- One of two upright walls that take a drone's wing loads into its fuselage.
- Datum: the main spar tube's axis, 22 mm across. Positions are aft, up.
- Rear spar tube, 14 mm: (80, 0). Latch pin, 6 mm: (−31, 0).
- Latch screws, 2.9 mm: (−44.5, −25) and (−17.5, −25).
- A flat bundle of leads, 24 mm wide, crosses at (42, 0).
- A 3 mm tray, underside at −83.5, has 30 mm tabs centred at −15 and 75 aft.
- 3 mm cross frames stand at −58 to −55 and 116 to 119 aft, with 30 mm tabs centred at −43.5 up.
- Loads: 137 N up at the main tube in a pull-up. With both rear rotors at full thrust, 254 N up at the rear tube and 216 N down at the main; uneven thrust can about double that on one wall.
- Room: 25 mm above the datum, 91 mm below.
- 600 a year.

The wall is flat and loaded in its own plane, so I cut it by laser from 3 mm birch plywood, 177 × 108 mm. The worst bearing pressure is at the rear tube: 2 × 254 N / (14 × 3 mm) = 12 MPa. I expect the plywood to take that, but it is to be tested.

The tube holes have 0.2 mm of clearance for glue. Slots for the tray's tabs and 3 mm deep notches at both ends lock the box square before gluing, without a fixture.

Two windows, 101 × 44 mm and 34 × 32 mm, take out wood where little load runs. I keep 12 mm under the main tube's hole and a 10 mm post between the windows, almost below that tube. Their corners are rounded at 10 mm. The leads get their own opening, 36 × 18 mm, between the two tubes.

The part in CadQuery (millimetres):

```python
"""Wing box side, drawn flat: x is aft, y is up, and the main tube's axis lies at (-85, 233.5)."""

import cadquery as cq

PLY = 3  # birch plywood
PLAY = 0.2  # round glued and slotted pieces
M3_CLEAR = 3.4
WING_Z = 218
SPAR_H, MAIN_Y, REAR_Y = 15.5, -85, -5
SPAR_Z = WING_Z + SPAR_H
MAIN_SLEEVE_D, REAR_SLEEVE_D = 22, 14  # they pass through the wing's root rib and locate it
MAIN_GUIDE_D, REAR_GUIDE_D = MAIN_SLEEVE_D, REAR_SLEEVE_D  # likewise through the wing box and both stub ribs
CHANNEL_Y = -43
BOX_Y = (-143, 34)
BOX_Z = (144, 252)
FRAME_TAB = (175, 205)
TAB_W = 30
SHELF_Z = 150
SHELF_TABS = (-100, -10)
LATCH_Y = -116
PIN_D = 6
EAR_PITCH = 27
EAR_Z = -25


def span(middle, size):
    return middle - size / 2, middle + size / 2


def rectangle(u, v, radius):
    """A plate with rounded corners between two values on each axis."""
    return (
        cq.Workplane("XY")
        .moveTo(sum(u) / 2, sum(v) / 2)
        .rect(u[1] - u[0], v[1] - v[0])
        .extrude(PLY)
        .edges("|Z")
        .fillet(radius)
    )


LATCH_SCREWS = [(LATCH_Y + k * EAR_PITCH / 2, SPAR_Z + EAR_Z) for k in (-1, 1)]

side = (
    rectangle(BOX_Y, BOX_Z, 2)
    .pushPoints([(MAIN_Y, SPAR_Z)]).circle((MAIN_GUIDE_D + PLAY) / 2).cutBlind(PLY)
    .pushPoints([(REAR_Y, SPAR_Z)]).circle((REAR_GUIDE_D + PLAY) / 2).cutBlind(PLY)
    .pushPoints([(LATCH_Y, SPAR_Z)]).circle((PIN_D + 0.5) / 2).cutBlind(PLY)
    .pushPoints(LATCH_SCREWS).circle(M3_CLEAR / 2).cutBlind(PLY)
    .cut(rectangle(span(CHANNEL_Y, 36), span(SPAR_Z - 2, 18), 5))  # wing leads
    .cut(rectangle((MAIN_Y, BOX_Y[1] - 18), (SHELF_Z + 16, WING_Z - 8), 10))
    .cut(rectangle((BOX_Y[0] + 14, MAIN_Y - 10), (SHELF_Z + 16, WING_Z - 20), 10))
    .pushPoints([(y, SHELF_Z + (PLY + PLAY) / 2) for y in SHELF_TABS])
    .rect(TAB_W + PLAY, PLY + PLAY)
    .cutBlind(PLY)
    .pushPoints([(y, sum(FRAME_TAB) / 2) for y in BOX_Y])
    .rect(2 * PLY, TAB_W + PLAY)
    .cutBlind(PLY)
)

result = side
```
